Two of these carry a vehicle's bumper blade and let it slide back 60 mm when it touches something. 80 are needed a year.

All positions lie along the slide, from the chassis' front face at 0, with forward negative.

- Blade: its back is at −100 when fully out. It is 10 mm thick and is held by an M6 screw from the front.
- Linear ball bush, bore 16 mm, from −6 to +31.
- At rest a washer on the rear end, held by an M6 screw, stops against the bush's rear face at +31.
- A spring of 19 mm inside diameter surrounds the part between blade and bush.
- Both screws must be tightened without gripping the running surface.
- Worst side load: 100 N at the blade. Dry factory air.

Balls run straight on this surface, so it has to be hard and ground. I buy 16 mm hardened shaft and cut it to 131 mm, which is the distance from the blade's back to the bush's rear end. The length itself then sets the bumper's rest position through the washer.

Both ends are faced, chamfered 0.5 mm and tapped M6, 14 mm deep.

Two flats, 13 mm across and 12 mm long, give a spanner its hold. They start 3 mm behind the blade. At full stroke they still end 19 mm in front of the bush, so the balls never meet them.

Strength is no issue. With 100 N at the blade, 94 mm from the bush, the stress is 9,400 / 402 = 23 MPa. The bush's bore fixes the diameter.

The part in CadQuery (millimetres):

```python
"""Guide rod. z = 0 is its front end, on the blade's back at -100 along the slide; z points to the rear."""

from math import radians, tan
import cadquery as cq

PITCH = {3: 0.5, 4: 0.7, 5: 0.8, 6: 1.0, 8: 1.25, 10: 1.5}

BLADE_Y = -110
BLADE_T = 10
BLADE_BACK = BLADE_Y + BLADE_T
ROD_D = 16
BUSH_L = 37
BUSH_T = 6
ROD_THREAD = (6, 14)
ROD_FLATS, ROD_FLAT_AT, ROD_FLAT_L = 13, 9, 12  # for a spanner
ROD_L = BUSH_L - BUSH_T - BLADE_BACK


def tapped(m, depth):
    """Blind threads below the plane, drilled three pitches deeper."""
    core = m - PITCH[m]
    drilled = depth + 3 * PITCH[m]
    return (
        cq.Workplane("XZ")
        .polyline([
            (0, 0),
            (m / 2, 0),
            (m / 2, -depth),
            (core / 2, -depth),
            (core / 2, -drilled),
            (0, -drilled - core / 2 / tan(radians(59))),
        ])
        .close()
        .revolve(360, (0, 0), (0, 1))
    )


def make_bar(d, length, m, depth):
    """A length of ground shaft, chamfered and tapped at both ends."""
    thread = tapped(m, depth)
    return (
        cq.Workplane("XY")
        .circle(d / 2)
        .extrude(length)
        .edges("%CIRCLE")
        .chamfer(0.5)
        .cut(thread.translate((0, 0, length)))
        .cut(thread.mirror("XY"))
    )


flats = (
    cq.Workplane("XY", origin=(0, 0, ROD_FLAT_AT))
    .rarray(ROD_FLATS + ROD_D, 1, 2, 1)
    .box(ROD_D, ROD_D, ROD_FLAT_L)
)

result = make_bar(ROD_D, ROD_L, *ROD_THREAD).cut(flats)
```
